The legs of a coil tong slide along a welded beam on bronze shoes. Each shoe needs a running surface on top of a steel rail. Distances are from the beam's middle.

- Rail: 35 wide and 62 high, milled above and below, with access from below once a cover plate is off.
- Shoe: 146 long, bearing on a width of 27. Its centre travels from 90 to 940.
- A lip on the shoe hangs 9 below the sliding face and is guided by the surface's inner edge.
- A stop block fills the first 15; the rail ends at 1,015.
- Load: up to 340 kN a shoe at rest, about 21 kN while sliding at 36 mm/s.
- With the shoe at 940, grease must reach it from below.
- It must be replaceable. 80 a year.

A welded structural rail is too soft to slide on for years and can't be changed, so the running surface is a separate strip. I cut it from 450 HB wear plate and grind it.

It is 27 wide, the shoe's bearing width, and 999 long, from 16 to the rail's end. The shoe covers 17 to 1,013, so it never hangs over an end. The thickness comes from the lip: at 11.5 the lip keeps 2.5 above the rail.

Screw heads in the sliding face would cost bearing area, so five M8 screws come up through the rail into threads in the strip. The threads go right through, which is the simplest way to tap hard plate. A 6 mm hole at 940 passes the grease.

CAD program (CadQuery, mm):

```python
"""Shoe track."""

import cadquery as cq

OPENING_MAX = 2300  # between the toes; for coils from 1,000 to 2,250 wide, which lie 140 or more on each tread
LEG_X = 1300  # inner face from the slew axis
REACH = 260
ARM_L = 545
LUG_L = 150
GREASE_D = 6
BEAM_L = 2054
FRAME_T = 12
MOUTH_X = BEAM_L / 2 - FRAME_T
TRACK_T, TRACK_W, TRACK_SCREW_X = 11.5, 27, (60, 280, 550, 770, 985)  # hard, ground strips on which the bronze runs
STOP_L = 30
LEAD = 1

OPEN = OPENING_MAX / 2 + REACH - LEG_X
LUG_X = LUG_L / 2 - ARM_L
TRACK_SCREW_D = 8

start = STOP_L / 2 + LEAD
track = (
    cq.Workplane("XY")
    .box(MOUTH_X - start, TRACK_W, TRACK_T, centered=(False, True, False))
    .translate((start, 0, 0))
)
screw_holes = (
    cq.Workplane("XY")
    .pushPoints([(x, 0) for x in TRACK_SCREW_X])
    .circle(TRACK_SCREW_D / 2)
    .extrude(TRACK_T)
)
grease_hole = (
    cq.Workplane("XY")
    .center(LEG_X + OPEN + LUG_X, 0)
    .circle(GREASE_D / 2)
    .extrude(TRACK_T)
)

result = track.cut(screw_holes).cut(grease_hole)
```
